Delicate cells are stirred by a slowly turning hollow impeller, which draws culture up its middle and lets it out near the surface. This part is the impeller's upright body. Heights are from the vessel's floor.

- Culture: 190 mm deep at 3 L. It should be drawn from the lowest third.
- Hub above: a disc 44.45 mm across with its underside at 199 mm, and a spigot 41.1 mm wide and 2 mm long.
- Outlets: three round pipes, 19.05 mm outside, evenly spaced, with their axes at 174 mm.
- Gas ring below: its top is at 23 mm and must stay clear.
- Torque up to 0.23 N m, speed up to 500 rpm.
- No edges or crevices that harm cells or hold residue; steam at 121 °C.
- One per system, 300 a year.

A plain tube moves the culture without blades. I saw it from 316L tube, 44.45 mm outside with a 1.6 mm wall. That is flush with the hub's disc. Its 41.25 mm bore would slip over the spigot with 0.15 mm to spare, but that leaves a slit inside the tube, 2 mm deep and 0.075 mm wide, that would hold residue. I have asked the hub's designer to leave off the whole 2 mm spigot, and the two must not be welded until it is gone. The tube's square upper end then meets a flat disc. A clamp round the flush outsides centres it, and the weld must go right through its wall.

It is 148 mm long. The open mouth is then 51 mm above the floor, in the lowest third of the culture, and 28 mm above the gas ring.

Three 19.05 mm holes, 120° apart, take the outlet pipes for welding. Between them 27 mm of wall remains round the outside, and 15 mm remains above them, away from the hub's weld. The pipes as drawn start 18 mm from the tube's axis, so their square-cut ends jut up to 20.6 − 18 = 2.6 mm into the bore, where they could harm cells. I have asked their designer to hollow these ends to the bore's 20.6 mm radius, so that they lie flush with it; this must be done before welding.

Strength is no concern: even between the holes, shear is only 230 / (21.4 × 3 × 27 × 1.6) = 0.08 MPa. At the open mouth, a rim cut square could harm cells, and polishing takes off only hundredths of a millimetre. So I round its inner and outer edges to 0.5 mm, which leaves 1.6 − 2 × 0.5 = 0.6 mm flat between them. Electropolishing comes last, once the outlet pipes and the hub are welded on through the full wall, so that cells meet a smooth surface at the welds too and residue rinses off.

The part in CadQuery (millimetres):

```python
"""Lift tube. z = 0 is its open mouth, 51 mm above the vessel's floor.

LIFT_ZS and LIFT_PORT_Z are heights from the bench, which lies 49 mm below that floor.
"""

from math import cos, radians, sin
import cadquery as cq

LIFT_D, LIFT_WALL, LIFT_ZS, LIFT_PORT_Z, LIFT_PORT_D = 44.45, 1.6, (100, 248), 223, 19.05


def polar(r, angle, z=0):
    return (r * cos(radians(angle)), r * sin(radians(angle)), z)


LIFT_ANGLES = (60, 180, 300)
length = LIFT_ZS[1] - LIFT_ZS[0]
d = LIFT_D
wall = LIFT_WALL
mouth_round = 0.5  # on the open mouth's inner and outer edges, to spare the cells

tube = cq.Workplane("XY").circle(d / 2).circle(d / 2 - wall).extrude(length)
tube = tube.faces("<Z").edges().fillet(mouth_round)

for a in LIFT_ANGLES:
    plane = cq.Plane(
        origin=polar(d / 2, a, LIFT_PORT_Z - LIFT_ZS[0]),
        xDir=(0, 0, 1),
        normal=polar(-1, a),
    )
    tube = tube.cut(cq.Workplane(plane).circle(LIFT_PORT_D / 2).extrude(6))

result = tube
```
